This block closes the output end of a thin wing servo and hangs it on two M2 frame screws; 3,000 are needed a year. With X from the rear end, Y from the mid-plane and depth from the output face, it takes an 8 × 2 mm bearing at X 6.5 (depth 0.5 to 2.5) round a 4.8 mm spline, a 1.6 mm pin at X 12.7 and a 1.2 mm pin at X 18.1 (heads at depth 0.45 and 0.95), gears up to 8.72 mm across (upper ends on those three axes at depth 2.6, 2.65 and 5.8), a 7.92 mm pilot at X 24 reaching depth 4, two guide posts at X 7.3 to 10.4 (8.82 mm over both, reaching depth 6.1), M1.6 screws at X 1.5 and 28.5, Y ±3.5 (2.7 mm heads, seated at depth 1.2), and a flat seam at depth 8. The frame screws stand at X −3 and 33, depth 4, on seats 1 mm below the mid-plane, the skins leave 11.6 mm at X 0, and stall puts 430 N on the bearing, up to 270 N on a pin and, on each frame screw, 35 N square to the skins and 77 N along X.

The bearing and both pins set the gear centres, so their seats must be cut in one clamping. I mill the block from 6061-T6 bar, then tumble and anodise it.

A body 10 mm thick leaves 1 mm of wall beside the bearing and 0.8 mm to each skin. The gear room is 8.9 mm wide, which clears the largest wheel by 0.09 mm a side and the guide posts by 0.04 mm, and leaves 0.55 mm walls. Its roof is stepped to end 0.1 mm above the gears on each pin, which keeps them there. The bearing stops against a 0.5 mm lip, relieved to 7 mm so that it touches only the outer ring.

The pin holes are blind and 0.01 mm tight. The 1.6 mm pin has about 2 mm of seat, so 270 N presses with about 90 MPa on average.

The tabs are 2 mm thick, in the mid-plane. At 35 N and a 3 mm lever their 8 mm wide roots see 20 MPa. Corner recesses sink the screw heads below the face.

The part in build123d (millimetres):

```python
"""Top case."""

import math
from typing import NamedTuple
from build123d import *

CASE_L, CASE_W, CORNER_R = 30, 10, 1.5
MID_X = CASE_L / 2
UPPER_SEAM_Z = -8
EDGE = 0.15
LEAD_IN, PIN_LEAD_IN = 0.3, 0.1  # chamfers of seats and spigots, and of the small holes
LIGHT_PRESS = 0.01
TAB_T, TAB_OUT, TAB_R = 2, 6, 1.5
TAB_ROOT = 2.1  # the edge break stops this far from the case
SLOT_W = 2.3
SIDE_SLOT_RUN = 3
SLOT_SPAN = 36
SIDE_SLOT_Z = UPPER_SEAM_Z / 2
SIDE_SLOT_XS = (MID_X - SLOT_SPAN / 2, MID_X + SLOT_SPAN / 2)
SCREW_HOLE_D = 1.8
SCREW_XYS = [(x, y) for y in (CASE_W / 2 - CORNER_R, CORNER_R - CASE_W / 2) for x in (CORNER_R, CASE_L - CORNER_R)]
RECESS_R, RECESS_Z = 1.7, -1.2


class Gear(NamedTuple):
    module: float
    teeth: int
    shift: float
    backlash: float = 0
    angle: float = 20
    addendum: float = 1

    @property
    def pitch_r(self):
        return self.module * self.teeth / 2

    @property
    def tip_r(self):
        return self.pitch_r + self.module * (self.addendum + self.shift)

    @property
    def root_r(self):
        return self.pitch_r - self.module * (1.25 - self.shift)

    @property
    def base_r(self):
        return self.pitch_r * math.cos(math.radians(self.angle))

    def half_tooth(self, r):
        """Degrees from the middle of a tooth to its involute flank at radius r."""
        at_pitch, at_r = math.radians(self.angle), math.acos(min(self.base_r / r, 1))
        thick = self.module * (math.pi / 2 + 2 * self.shift * math.tan(at_pitch)) - self.backlash
        return math.degrees(thick / (2 * self.pitch_r) + math.tan(at_pitch) - at_pitch - math.tan(at_r) + at_r)

    def half_gap(self, r):
        return 180 / self.teeth - self.half_tooth(r)

    @property
    def foot_r(self):
        """The radius at which the root, one full round, runs tangent into the flanks."""
        centre = self.root_r
        for _ in range(50):
            centre = self.root_r + self.base_r * math.radians(self.half_gap(centre))
        roll = math.sqrt(max(centre ** 2 - self.base_r ** 2, 0)) - (centre - self.root_r)
        if roll > 0:
            return math.hypot(self.base_r, roll)
        spread = math.radians(self.half_gap(self.base_r))
        return self.root_r * math.cos(spread) / (1 - math.sin(spread))


class Mesh(NamedTuple):
    pinion: Gear
    wheel: Gear
    face: float

    @property
    def centres(self):
        return self.pinion.pitch_r + self.wheel.pitch_r

    @property
    def ratio(self):
        return self.wheel.teeth / self.pinion.teeth


ADDENDUM = 0.9  # in modules: the shifted pinions keep a land at their tips
MESH = {n: Mesh(Gear(m, small, shift, 0, angle, ADDENDUM), Gear(m, large, -shift, backlash, angle, ADDENDUM), face) for n, (m, small, large, face, angle, shift, backlash) in {
    1: (0.15, 12, 40, 0.5, 20, 0.45, 0.03),
    2: (0.2, 11, 43, 0.5, 20, 0.5, 0.03),
    3: (0.3, 11, 25, 0.8, 25, 0.45, 0.02),
    4: (0.3, 10, 26, 2.0, 25, 0.45, 0.012),
    5: (0.4, 10, 21, 3.2, 25, 0.5, 0.016),
}.items()}  # compound gear n is the wheel of mesh n on the pinion of mesh n + 1
OUTPUT_X = 6.5
PIN_B_X = OUTPUT_X + MESH[5].centres  # carries gears 2 and 4
PIN_A_X = PIN_B_X + MESH[4].centres  # carries gears 1 and 3
GEAR_X = {1: PIN_A_X, 2: PIN_B_X, 3: PIN_A_X, 4: PIN_B_X}
PIN_D = {PIN_A_X: 1.2, PIN_B_X: 1.6}
PIN_HEAD_Z = {PIN_A_X: -0.95, PIN_B_X: -0.45}
PIN_SEAT_D = {x: d - LIGHT_PRESS for x, d in PIN_D.items()}  # pressed home in the top case
END_PLAY = 0.1
WHEEL_GAP = {4: 0.25, 3: 0.15, 2: 0.15, 1: 0.15}  # above each wheel
BOSS_H = 0.1
OUTPUT_HOLE_D = 5.4
UPPER_BEARING = (5, 8, 2)
UPPER_SEAT_D = UPPER_BEARING[1] - LIGHT_PRESS
LIP_Z, LIP_RELIEF_D, LIP_RELIEF_Z = -0.5, 7, -0.4  # the lip bears on the outer ring only
HUB_SHOULDER_H = 0.1
HUB_SHOULDER_Z = LIP_Z - UPPER_BEARING[2]
WHEEL_TOP_Z = {5: HUB_SHOULDER_Z - HUB_SHOULDER_H}
for n in (4, 3, 2, 1):
    WHEEL_TOP_Z[n] = WHEEL_TOP_Z[n + 1] - MESH[n + 1].face - WHEEL_GAP[n]
WHEEL_FOOT_Z = {n: z - MESH[n].face for n, z in WHEEL_TOP_Z.items()}
GEAR_FOOT_Z = {n: WHEEL_FOOT_Z[n] - BOSS_H for n in GEAR_X}
GEAR_TOP_Z = {1: GEAR_FOOT_Z[3], 2: GEAR_FOOT_Z[4], 3: WHEEL_FOOT_Z[5], 4: WHEEL_TOP_Z[5] - END_PLAY / 2}
ROOM_W, ROOM_Z = 8.9, GEAR_TOP_Z[3] + END_PLAY
PILOT_X, PILOT_SEAT_D, PILOT_SEAT_Z = 24, 8, -2  # for the round pilot at the motor's end
PINION_ROOM_W, PINION_ROOM_Z = 5.5, GEAR_TOP_Z[4] + END_PLAY
WHEEL_ROOM_Z = WHEEL_TOP_Z[5] + 0.2
UP = (Align.CENTER, Align.CENTER, Align.MIN)


def level(z):
    return Plane.XY.offset(z)


def edges_at(part, z):
    return part.edges().filter_by_position(Axis.Z, z - 0.001, z + 0.001).filter_by(lambda e: e.bounding_box().size.Z < 0.001)


def rims(part, z, d):
    return edges_at(part, z).filter_by(GeomType.CIRCLE).filter_by(lambda e: abs(2 * e.radius - d) < 0.001)


def case_outline(z):
    with BuildSketch(level(z)) as outline:
        with Locations((MID_X, 0)):
            RectangleRounded(CASE_L, CASE_W, CORNER_R)
    return outline.sketch


def stadium(x0, x1, width, z):
    with BuildSketch(level(z)) as outline:
        with Locations(((x0 + x1) / 2, 0)):
            SlotCenterToCenter(x1 - x0, width)
    return outline.sketch


def tab_plate(z, width, height, slots, run, turn):
    """A slotted plate in the mid-plane with its edges broken."""
    with BuildPart() as plate:
        with BuildSketch(Plane.XZ):
            with Locations((MID_X, z)):
                RectangleRounded(width, height, TAB_R)
            with Locations(*slots):
                SlotCenterToCenter(run, SLOT_W, rotation=turn, mode=Mode.SUBTRACT)
        extrude(amount=TAB_T / 2, both=True)
        chamfer(plate.faces().filter_by(Axis.Y).edges(), EDGE)
    return plate.part


with BuildPart() as case:
    extrude(case_outline(UPPER_SEAM_Z), -UPPER_SEAM_Z)
    # Corner recesses for the screw heads
    with BuildSketch(level(RECESS_Z)):
        with Locations(*[(x + math.copysign(RECESS_R, x - MID_X), y + math.copysign(RECESS_R, y)) for x, y in SCREW_XYS]):
            RectangleRounded(4 * RECESS_R, 4 * RECESS_R, RECESS_R)
    extrude(amount=-RECESS_Z, mode=Mode.SUBTRACT)
    chamfer(edges_at(case, 0).filter_by(lambda e: abs(e.center().Y) > TAB_T), EDGE)
    # Side tabs
    add(tab_plate(SIDE_SLOT_Z, CASE_L + 2 * TAB_OUT, -UPPER_SEAM_Z, [(x, SIDE_SLOT_Z) for x in SIDE_SLOT_XS], SIDE_SLOT_RUN, 90))
    with BuildSketch(Plane.XZ):
        with Locations((MID_X, SIDE_SLOT_Z)):
            Rectangle(CASE_L + 2 * TAB_ROOT, -UPPER_SEAM_Z)
        with Locations(*[(x, SIDE_SLOT_Z) for x in SIDE_SLOT_XS]):
            SlotCenterToCenter(SIDE_SLOT_RUN, SLOT_W + 3 * EDGE, rotation=90, mode=Mode.SUBTRACT)
    extrude(amount=TAB_T / 2, both=True)
    # Gear room: it takes the middle case's spigots, and its roofs keep the gears on their pins
    extrude(stadium(OUTPUT_X, PIN_A_X, ROOM_W, UPPER_SEAM_Z), ROOM_Z - UPPER_SEAM_Z, mode=Mode.SUBTRACT)
    with Locations((PILOT_X, 0, UPPER_SEAM_Z)):
        Cylinder(PILOT_SEAT_D / 2, PILOT_SEAT_Z - UPPER_SEAM_Z, align=UP, mode=Mode.SUBTRACT)
    extrude(stadium(OUTPUT_X, PIN_B_X, PINION_ROOM_W, ROOM_Z), PINION_ROOM_Z - ROOM_Z, mode=Mode.SUBTRACT)
    with Locations((OUTPUT_X, 0, ROOM_Z)):
        Cylinder(ROOM_W / 2, WHEEL_ROOM_Z - ROOM_Z, align=UP, mode=Mode.SUBTRACT)
    chamfer(case.faces().filter_by(Axis.Z).sort_by(Axis.Z)[0].inner_wires()[0].edges(), EDGE)
    # Upper bearing seat behind the output hole
    with Locations((OUTPUT_X, 0, WHEEL_ROOM_Z)):
        for d, z in ((UPPER_SEAT_D, LIP_Z), (LIP_RELIEF_D, LIP_RELIEF_Z), (OUTPUT_HOLE_D, 0)):
            Cylinder(d / 2, z - WHEEL_ROOM_Z, align=UP, mode=Mode.SUBTRACT)
    chamfer(rims(case, WHEEL_ROOM_Z, UPPER_SEAT_D), LEAD_IN)
    # Blind holes for the gear pins
    for x, z in ((PIN_A_X, ROOM_Z), (PIN_B_X, PINION_ROOM_Z)):
        with Locations((x, 0, z)):
            Cylinder(PIN_SEAT_D[x] / 2, PIN_HEAD_Z[x] - z, align=UP, mode=Mode.SUBTRACT)
        chamfer(rims(case, z, PIN_SEAT_D[x]), PIN_LEAD_IN)
    with Locations(*SCREW_XYS):
        Hole(SCREW_HOLE_D / 2)

result = case.part
```
